Two angular-contact bearings, 20 × 32 × 7 mm, guide the hollow spindle of a soldering robot. Ground spacers between them leave a gap of 0.01 mm at the inner rings. This part closes that gap and keeps it closed while the spindle turns back and forth at 180 degrees/s.

The stainless shaft has an M20 × 1 thread for 9 mm above the upper bearing. The inner ring's face is 23.8 mm across, and the standing outer ring begins just outside it. A fixed plate surrounds the place, with a 29 mm bore, up to 4 mm above the bearing. A pulley follows at 10 mm, fitted later. Tightening is done from above; locking can be done from the side, above the plate.

One per machine, 200 a year.

Turned from free-cutting steel and blackened, the nut runs on a stainless shaft without the risk of galling that stainless on stainless brings.

A nose 23.5 mm across and 1 mm high presses on the inner ring only. Without it, the 28 mm body would rub on the standing outer ring. That body turns inside the plate's 29 mm bore with 0.5 mm all round. Two 1.8 mm holes in the top face take a pin spanner, so the nut is tightened from above.

The nut is 9 mm high, so it uses the whole thread and stays 1 mm under the pulley. A radial M3 hole for a locking screw sits 6 mm up. Its lower edge is at 4.5 mm, just above the plate, so a key reaches it with plate and pulley mounted. The screw bears on the shaft's thread and keeps the preload from working loose.

CAD program (FreeCAD, mm):

```python
"""Ring nut. M20 x 1, with two holes for a pin spanner and one for the locking screw"""

import FreeCAD as App
import Part
from FreeCAD import Vector

LEAD_IN = 0.5


def turned(points):
    """Revolves (diameter, z) points about Z."""
    profile = [Vector(d / 2, 0, z) for d, z in points]
    face = Part.Face(Part.makePolygon(profile + profile[:1]))
    return face.revolve(Vector(0, 0, 0), Vector(0, 0, 1), 360)


SPINDLE = (20, 32, 7)                                  # 71804 angular-contact bearings, back to back
R_NUT_HIGH = 9
R_NUT_LOCK = 6

nut = turned([(SPINDLE[0], 0), (23.5, 0), (23.5, 1), (28, 1), (28, R_NUT_HIGH - LEAD_IN), (27, R_NUT_HIGH), (SPINDLE[0], R_NUT_HIGH)])
holes = [Part.makeCylinder(1.8 / 2, 4, Vector(x, 0, R_NUT_HIGH - 4)) for x in (-11.9, 11.9)]
holes.append(Part.makeCylinder(3 / 2, 6, Vector(0, -15, R_NUT_LOCK), Vector(0, 1, 0)))
nut = nut.cut(holes)

result = nut
Part.show(result)
```
